Two joint drives cross at right angles in a small humanoid's shoulders and neck, and this block hangs the second on the output of the first. With the origin where the axes cross and x along the second, the first drive's output face lies 41 mm below, with a 12 mm spigot and two 3 mm pins on a 19 mm circle, all 2.5 mm proud, and six M3 threads on 24 mm; the second drive, 57 mm across, fills x = −32 to 32 with its output at +32, and has a 45 mm pilot, a shoulder 6.5 mm behind that face and six M3 threads on 51 mm. Its plugs go in through a window that faces the first drive, from x = −21.5 back. A yoke on the second output, its inside corner there rounded 5.5 mm, sweeps 36 mm from its axis over the half turn away from the first drive and up to 10° past it on one side, cable clips sit on both flanks and at the rear, each drive gives up to 36 N m at its peak, and 600 blocks are needed a year.

The second drive needs holding only near its output, where its pilot and screws are. So the block is a ring round that end, 15 mm long, on a foot that reaches back under the drive. It is milled from 7075.

The ring's outside radius is 31.5 mm. That leaves a 2.8 mm wall round the housing and 4.5 mm to the sweeping yoke, but only 0.9 mm between the ring's front edge and the yoke's rounded corner. Inside, a web of 2.5 mm takes the pilot and the six mounting screws, and the ring ends 1 mm short of the output face.

The foot is 40 mm wide, with 12 mm of metal left under the drive. Its six M3 screws go in from above before the second drive covers them. They must be of class 10.9 or better: at 3.5 kN each and a friction of 0.15 they hold 6 × 3,500 × 0.15 × 0.012 = 38 N m, just over the peak. The pin holes have 0.1 mm of play. Four M3 threads take the cable clips.

The part in CadQuery (millimetres):

```python
"""Joint block. Sits on a shoulder's or the neck's first drive and carries the second across it."""

import cadquery as cq

STEM = 41
LEAD_IN = 0.4
DRIVE_LENGTH, FACE_GAP = 64, 1
HALF_DRIVE = DRIVE_LENGTH / 2
DRIVE_D, PILOT_D, SHOULDER = 57, 45, 6.5
MOUNT_PCD, MOUNT_M = 51, 3
OUT_PCD, OUT_GRIP = 24, 4
PIN_D, PIN_PCD, PIN_PROUD = 3, 19, 2.5
CLEAR_D, SINK_D = 3.4, 6.2
SPIGOT_D = 12
SPIGOT_H = 2.5
SMALL_RING = 31.5
CUP_PLAY = 0.4
BLOCK_HALF, BLOCK_BACK, BLOCK_RING_AT, BLOCK_SADDLE, BLOCK_CLIP = 20, -19, 16, -19, (6.5, -27.5)
CLIP_M, CLIP_PITCH, CLIP_LENGTH, CLIP_T = 3, 0.5, 5, 1.6


def tapped(plane):
    """A blind tapped hole with the tap drill's run-out."""
    thread, core = CLIP_LENGTH + 2 * CLIP_PITCH - CLIP_T, CLIP_M - CLIP_PITCH
    drilled = thread + 2 * CLIP_PITCH
    hole = (
        cq.Workplane("XZ")
        .polyline([
            (0, 0),
            (CLIP_M / 2, 0),
            (CLIP_M / 2, -thread),
            (core / 2, -thread),
            (core / 2, -drilled),
            (0, -drilled - 0.3 * core),
        ])
        .close()
        .revolve(360, (0, 0), (0, 1))
    )
    return cq.Workplane(obj=hole.val().moved(plane.location))


# The ring and its stem, their inside corners rounded for the cutter
ring_length = HALF_DRIVE - FACE_GAP - BLOCK_RING_AT
block = (
    cq.Workplane("YZ", origin=(BLOCK_RING_AT, 0, 0))
    .circle(SMALL_RING)
    .extrude(ring_length)
    .union(
        cq.Workplane("XY", origin=(BLOCK_RING_AT, 0, -STEM))
        .box(ring_length, 2 * BLOCK_HALF, STEM, centered=(False, True, False))
    )
)
block = block.edges("|X").edges("<Z").fillet(3)
block = (
    block.edges("|X")
    .edges(cq.selectors.BoxSelector((BLOCK_RING_AT, -21, -25), (HALF_DRIVE, 21, -24)))
    .fillet(6)
)

# The saddle under the drive
saddle = (
    cq.Workplane("XY", origin=(BLOCK_BACK, 0, -STEM))
    .box(BLOCK_RING_AT - BLOCK_BACK, 2 * BLOCK_HALF, STEM + BLOCK_SADDLE - 3, centered=(False, True, False))
    .edges("|X")
    .fillet(3)
)
block = block.union(saddle)

# The cup, pilot bore and screw holes that take a drive's housing
cup_r, pilot_r = (DRIVE_D + CUP_PLAY) / 2, PILOT_D / 2
shoulder_at = HALF_DRIVE - SHOULDER
head_at = HALF_DRIVE - FACE_GAP - MOUNT_M
drive_bore = (
    cq.Workplane("XY")
    .polyline([
        (-HALF_DRIVE, 0),
        (-HALF_DRIVE, cup_r),
        (shoulder_at, cup_r),
        (shoulder_at, pilot_r + LEAD_IN),
        (shoulder_at + LEAD_IN, pilot_r),
        (head_at, pilot_r),
        (head_at, cup_r),
        (HALF_DRIVE, cup_r),
        (HALF_DRIVE, 0),
    ])
    .close()
    .revolve(360, (0, 0), (1, 0))
)
mount_holes = (
    cq.Workplane("YZ", origin=(shoulder_at, 0, 0))
    .polarArray(MOUNT_PCD / 2, 0, 360, 6)
    .circle(CLEAR_D / 2)
    .extrude(head_at - shoulder_at)
)
block = block.cut(drive_bore).cut(mount_holes)

# The pilot bore, pin holes and screw holes that take a drive's output flange
spigot_top = -STEM + SPIGOT_H + 0.5
spigot_bore = (
    cq.Workplane("XZ")
    .polyline([
        (0, -STEM),
        (SPIGOT_D / 2 + LEAD_IN, -STEM),
        (SPIGOT_D / 2, -STEM + LEAD_IN),
        (SPIGOT_D / 2, spigot_top),
        (0, spigot_top),
    ])
    .close()
    .revolve(360, (0, 0), (0, 1))
)
pin_holes = (
    cq.Workplane("XY", origin=(0, 0, -STEM))
    .pushPoints([(-PIN_PCD / 2, 0), (PIN_PCD / 2, 0)])
    .circle((PIN_D + 0.1) / 2)
    .extrude(PIN_PROUD + 0.5)
)
output_holes = (
    cq.Workplane("XY", origin=(0, 0, -STEM))
    .polarArray(OUT_PCD / 2, 30, 360, 6)
    .circle(CLEAR_D / 2)
    .extrude(OUT_GRIP)
)
output_sinks = (
    cq.Workplane("XY", origin=(0, 0, -STEM + OUT_GRIP))
    .polarArray(OUT_PCD / 2, 30, 360, 6)
    .circle(SINK_D / 2)
    .extrude(20)
)
block = block.cut(spigot_bore).cut(pin_holes).cut(output_holes).cut(output_sinks)

# The clips' screw holes, in the sides and the back
BLOCK_CLIPS = [cq.Plane((BLOCK_CLIP[0], k * BLOCK_HALF, BLOCK_CLIP[1]), (0, 0, -1), (0, k, 0)) for k in (-1, 1)]
BLOCK_BACK_CLIPS = [cq.Plane((BLOCK_BACK, k * 15.5, -30), (0, 0, -1), (-1, 0, 0)) for k in (-1, 1)]
for clip in BLOCK_CLIPS + BLOCK_BACK_CLIPS:
    block = block.cut(tapped(clip))

result = block
```
